A camera's image sensor has to be set square to the lens, and to the right distance, after the lens is built. This part carries the sensor and is moved by three screws. 60,000 a year.

Datum: the optical axis, and the face on which the sensor is bonded. Sizes in mm.
- Sensor module: 24 x 20, centred, giving off 0.5 W.
- Three 1.7 screws at radius 30, 120° apart with one at the top, enter from behind. A spring round each, 4.8 across, pushes the part back against the screw's head with about 3 N.
- A foam ring, 48.8 to 54.8 in diameter, presses on the face and keeps dust out.
- Flat cables, up to 15 wide in all, pass to the rear 16 below the axis.
- A circuit board lies 3.6 behind the face. The screw heads are 1.4 high.

A flat plate is enough. I take 5052 aluminium, 1 mm thick. It spreads the sensor's half watt, and three forces of 3 N won't bend it noticeably. With the screw heads it takes 2.4 mm of the 3.6 mm in front of the board, which leaves room for the cables to turn.

The disc is 68 mm across, so 3 mm of metal is left outside each screw hole and the springs stand fully on it. The holes are 2 mm for 1.7 mm screws, and that play lets the plate tilt as the screws are set.

The cable slot is 18 mm long and 2 mm high. It lies inside the foam ring, so it needs a seal of its own behind the plate.

All the edges are cut in one stroke of a compound die, which keeps holes, slot and rim true to each other and the plate flat. Tumbling takes off the burrs that would cut a cable.

The part in FreeCAD (millimetres):

```python
"""Sensor plate. Its back lies at z = 0 and the face for the sensor at z = 1; +z points to the lens, +y up.
Of SENSOR_Z only the difference counts here: the thickness."""

import math

import FreeCAD as App
import Part
from FreeCAD import Vector

SENSOR_Z = (-24.4, -23.4)
SENSOR_SCREW_R = 30
SENSOR_PLATE_D, SENSOR_HOLE = 68, 2
FLEX_SLOT = (16, 2, -16)

thickness = SENSOR_Z[1] - SENSOR_Z[0]
plate = Part.makeCylinder(SENSOR_PLATE_D / 2, thickness)

holes = []
for angle in (90, 210, 330):
    a = math.radians(angle)
    pos = Vector(SENSOR_SCREW_R * math.cos(a), SENSOR_SCREW_R * math.sin(a), 0)
    holes.append(Part.makeCylinder(SENSOR_HOLE / 2, thickness, pos))

x, r, y = FLEX_SLOT[0] / 2, FLEX_SLOT[1] / 2, FLEX_SLOT[2]
slot = Part.Wire([
    Part.LineSegment(Vector(-x, y - r, 0), Vector(x, y - r, 0)).toShape(),
    Part.Arc(Vector(x, y - r, 0), Vector(x + r, y, 0), Vector(x, y + r, 0)).toShape(),
    Part.LineSegment(Vector(x, y + r, 0), Vector(-x, y + r, 0)).toShape(),
    Part.Arc(Vector(-x, y + r, 0), Vector(-x - r, y, 0), Vector(-x, y - r, 0)).toShape(),
])
holes.append(Part.Face(slot).extrude(Vector(0, 0, thickness)))

result = plate.cut(holes)
Part.show(result)
```
